A fan of 13.8 kg nods between two arms, and this shaft carries one side of it while leaving the fan free to shift 3 mm toward the arm, since the other side fixes its position. Measured from the fan's axis, the shaft enters a 25 mm bore that runs from 160 to 192 mm, where an M6 bolt crosses it at 177 mm; a 6 mm thick stop sector with a 25.2 mm bore is welded on at 316 mm; and the self-aligning bearing's ball has a 20 mm bore from 336 to 352 mm, with the arm's wall at 353 mm. The load is 70 N across the shaft and up to 8 N m of twist from the stop sector, in air full of lint; 150 are made each year.

Fixing one end and freeing the other means that the journal must slide in its bearing. The shoulder therefore stops at 333 mm, 3 mm short of the ball, and the journal ends at 349 mm, 4 mm short of the arm's wall. The full shift of 3 mm brings its end to 352 mm, still 1 mm clear of the wall; a journal only 1 mm longer would come right against it. Before any shift, 13 mm of the journal lie in the ball.

The shaft is turned from bright S355 bar, which welds readily to the stop sector. It is 24.96 mm thick in the fan's bore and 19.98 mm at the journal, both sliding fits. Bending is greatest at the bore's mouth: 70 N × 152 mm = 10.6 N m, or 7 MPa on a 25 mm shaft. That leaves plenty for knocks in transport.

A 6.1 mm cross hole at 177 mm takes the bolt, which holds the shaft in and passes on the stop's twist. At 8 N m, each side of the bolt carries 8 / 0.025 = 320 N. The inner end has a 1 mm chamfer to find the bore.

The part in build123d (millimetres):

```python
"""Near trunnion."""

from math import cos, radians, sin
from build123d import *

LEAD_IN = 0.5
JOURNAL_PLAY = 0.02
YOKE_W = 710
YOKE_T = 2
ARM_OUT = YOKE_W / 2
TILT_BEARING = (20, 35, 12)
TILT_BALL_W = 16
TILT_FLOAT = 3  # the far bearing locates the fan, the near journal floats
TILT_HOUSING_T = 15
TRUNNION_D = 25
TRUNNION_IN = 162
BOSS_BOLT_Y = 177
NEAR_SHOULDER = -ARM_OUT + YOKE_T + TILT_HOUSING_T
DOWN = (Align.CENTER, Align.CENTER, Align.MAX)


def polar(r, angle):
    return r * cos(radians(angle)), r * sin(radians(angle))


def radial(angle, r, z):
    """A plane that looks outward from the z axis."""
    return Plane((*polar(r, angle), z), x_dir=(0, 0, 1), z_dir=(*polar(1, angle), 0))


def outline(corners, plane=Plane.XY, blend=fillet):
    """A sketch through corners (x, y), or (x, y, size) where the corner is blended."""
    with BuildSketch() as flat:
        with BuildLine():
            Polyline([c[:2] for c in corners], close=True)
        make_face()
        for x, y, size in (c for c in corners if len(c) == 3):
            blend(flat.vertices().sort_by_distance((x, y, 0))[0], size)
    return plane * flat.sketch


def half_section(*corners):
    """Half the section of a turned piece: corners (radius, z) or (radius, z, chamfer)."""
    return outline(corners, Plane.XZ, chamfer)


def drill(plane, d, depth, spots=((0, 0),)):
    """Holes into the face that lies on plane."""
    with Locations(*[plane * Pos(*spot) for spot in spots]):
        Cylinder(d / 2, depth, align=DOWN, mode=Mode.SUBTRACT)


BALL_PROUD = (TILT_BALL_W - TILT_BEARING[2]) / 2
NEAR_END = NEAR_SHOULDER - TILT_BEARING[2] - BALL_PROUD + TILT_FLOAT  # at full float it is flush with the ball, 1 mm clear of the arm's wall


def trunnion(shoulder, journal_to, *end):
    """z is the distance from the fan's axis."""
    r, journal = TRUNNION_D / 2 - 0.02, (TILT_BEARING[0] - JOURNAL_PLAY) / 2
    revolve(half_section((0, TRUNNION_IN), (r, TRUNNION_IN, 1), (r, shoulder, 0.3), (journal, shoulder), (journal, journal_to, LEAD_IN), *end), Axis.Z)
    drill(radial(0, r, BOSS_BOLT_Y), 6.1, 2 * r)


with BuildPart() as shaft:
    trunnion(-NEAR_SHOULDER - BALL_PROUD - TILT_FLOAT, -NEAR_END, (0, -NEAR_END))

result = shaft.part
```
